This is the finger grip that turns the feed roller of a bench dispenser, and also the roller's bearing journal; one fits each side, so 40,000 are needed a year. Distances run outward from the roller's end face. The roller is a 13 mm tube whose socket is 9 mm round with flats 7.4 mm apart, narrowing inward by 0.7° a side; holes 4.6 mm wide and 3.2 mm long pierce the flats, starting 19.5 mm inside. The housing wall ends at 2.8 mm, and its hole is 11.7 mm across at the roller, widening outward by 0.7° a side. From 13.5 mm above the axis a cover stands out to 5.3 mm, and nothing may reach beyond 26 mm. Feeding one slide takes a 69° turn and up to 50 N mm, for which fingers should need at most 5 N and 20 mm of travel. Each journal carries about 2 N besides the fingers' push. Users pull the part out by hand.

Finger force and travel fix the grip's size: 50 N mm at 5 N needs a radius of at least 10 mm, and 20 mm over 69° allows 16.6 mm. I take 28.5 mm across, which gives 3.5 N and 17 mm. Twenty-four ribs give the fingers hold.

It is an ABS injection moulding, drawn along its axis except at the barbs, which need small slides in the tool. Cup, stem and spigot are cored from outside to keep the walls under 3 mm.

The stem is 11.5 mm across at the roller, with 0.2 mm of play in its hole, and 9.7 mm long, which holds the grip 4.4 mm clear of the cover. The flatted spigot carries the torque.

The spigot's end is split into two prongs 12.5 mm long and about 1.4 mm thick at the root. Going in, each bends by 0.45 mm, a strain of 1.5 × 1.4 × 0.45/9.9² = 1%. The barbs have a 25° ramp for pushing in and a steeper 50° one for pulling out, at an estimated 20 N, still to be tested.

The model, in CadQuery:

```python
"""Knob. Z runs outward along its axis from the grip's inner face; the roller's end face lies at Z = -9.7."""

from math import radians, tan
import cadquery as cq

WALL = 2
DRAFT = 0.5
CORE_DRAFT = 1
EDGE_R, INSIDE_R = 0.8, 0.5
ROLLER_L = 76.6  # its ends stop 0.3 short of the side walls
SOCKET_D, SOCKET_FLATS, KEY_DRAFT, KEY_LEAD = 9, 7.4, 0.7, 0.4
CATCH_DEPTH = 19.5
KNOB_D, KNOB_W, KNOB_X = 28.5, 9, 48
CUP_D, CUP_WALL = 26.6, 1.8
GRIPS, GRIP_D, GRIP_L = 24, 1.8, 4.3
STEM_D, STEM_L = 11.5, KNOB_X - ROLLER_L / 2
SPIGOT_L, SPIGOT_PLAY = 10, 0.1
PRONG_L, PRONG_GAP = 12.5, 4.4  # 1.4 thick at the root, bent by 0.45 on the way in: 1% of strain
BARB_W, BARB_L, BARB_H = 4, 2.4, 0.5
BARB_LEAD, BARB_BACK = 25, 50  # a knob clicks in with about 8 N, and pulls out with about 20 N to change the roller's rubber rings
STEM_CORE_D, SPIGOT_CORE_D = 7.5, 3.5


def key_section(play=0):
    """Round with two flats, which carry the torque from the knob's spigot to the roller's socket."""
    return (
        cq.Sketch()
        .circle((SOCKET_D - play) / 2)
        .rect(2 * SOCKET_D, SOCKET_FLATS - play, mode="i")
        .clean()
    )


tip = -STEM_L - SPIGOT_L - PRONG_L
flat = (SOCKET_FLATS - SPIGOT_PLAY) / 2 - CATCH_DEPTH * tan(radians(KEY_DRAFT))

# Grip ribs
ribs = (
    cq.Workplane("XY", origin=(0, 0, WALL))
    .polarArray(CUP_D / 2, 0, 360, GRIPS)
    .circle(GRIP_D / 2)
    .extrude(GRIP_L, taper=CORE_DRAFT)
    .faces(">Z")
    .edges()
    .fillet(0.6)
)

# Disc and cup
cup_r = CUP_D / 2
lean = (KNOB_W - WALL) * tan(radians(CORE_DRAFT))
section = (
    cq.Sketch()
    .polygon(
        [
            (0, 0),
            (KNOB_D / 2, 0),
            (KNOB_D / 2, WALL),
            (cup_r, WALL),
            (cup_r - lean, KNOB_W),
            (cup_r - CUP_WALL + lean, KNOB_W),
            (cup_r - CUP_WALL, WALL),
            (0, WALL),
            (0, 0),
        ]
    )
    .vertices(">X and <Y")
    .fillet(EDGE_R)
    .reset()
    .vertices(">Y")
    .fillet(0.6)
    .reset()
    .vertices(cq.selectors.NearestToPointSelector((cup_r - CUP_WALL, WALL, 0)))
    .fillet(EDGE_R)
    .reset()
)
cup = cq.Workplane("XZ").placeSketch(section).revolve(360, (0, 0, 0), (0, 1, 0))

# Stem, whose end runs in the body's side wall
stem = (
    cq.Workplane("XY", origin=(0, 0, -STEM_L))
    .circle(STEM_D / 2)
    .extrude(STEM_L, taper=-KEY_DRAFT)
)
knob = (
    cup.union(ribs)
    .union(stem)
    .edges(cq.selectors.BoxSelector((-7, -7, -0.1), (7, 7, 0.1), boundingbox=True))
    .fillet(EDGE_R)
    .faces("<Z")
    .edges()
    .chamfer(KEY_LEAD)
)

# Spigot, which goes into the roller up to the stem's shoulder
spigot_end = key_section(SPIGOT_PLAY + 2 * (SPIGOT_L + PRONG_L) * tan(radians(KEY_DRAFT)))
spigot = (
    cq.Workplane("XY", origin=(0, 0, -STEM_L))
    .placeSketch(
        key_section(SPIGOT_PLAY),
        spigot_end.moved(cq.Location((0, 0, -SPIGOT_L - PRONG_L))),
    )
    .loft()
    .faces("<Z")
    .edges()
    .chamfer(KEY_LEAD)
)

# Its end is split into two springy prongs
gap_top = PRONG_GAP / 2 - PRONG_L * tan(radians(DRAFT))
gap = (
    cq.Workplane("YZ", origin=(0, 0, tip))
    .polyline([(-PRONG_GAP / 2, 0), (PRONG_GAP / 2, 0), (gap_top, PRONG_L), (-gap_top, PRONG_L)])
    .close()
    .extrude(SOCKET_D, both=True)
    .edges("|X and >Z")
    .fillet(EDGE_R)
)

# A barb on each prong, rooted just under its flat
barb_h = BARB_H + 0.1
barb = (
    cq.Workplane("YZ", origin=(0, 0, -STEM_L - CATCH_DEPTH))
    .polyline(
        [
            (flat - 0.1, 0),
            (flat - 0.1, -BARB_L),
            (flat + BARB_H, -BARB_L + barb_h / tan(radians(BARB_LEAD))),
            (flat + BARB_H, -barb_h / tan(radians(BARB_BACK))),
        ]
    )
    .close()
    .extrude(BARB_W / 2, both=True)
)

# Stem and spigot are cored from the cup
stem_core = (
    cq.Workplane("XY", origin=(0, 0, WALL - STEM_L))
    .circle(STEM_CORE_D / 2)
    .extrude(STEM_L, taper=-CORE_DRAFT)
    .faces("<Z")
    .edges()
    .fillet(INSIDE_R)
)
spigot_core = (
    cq.Workplane("XY", origin=(0, 0, WALL - STEM_L - SPIGOT_L))
    .circle(SPIGOT_CORE_D / 2)
    .extrude(SPIGOT_L + WALL, taper=-CORE_DRAFT)
)

result = (
    knob.union(spigot)
    .cut(gap)
    .union(barb)
    .union(barb.mirror("XZ"))
    .cut(stem_core)
    .cut(spigot_core)
)
```
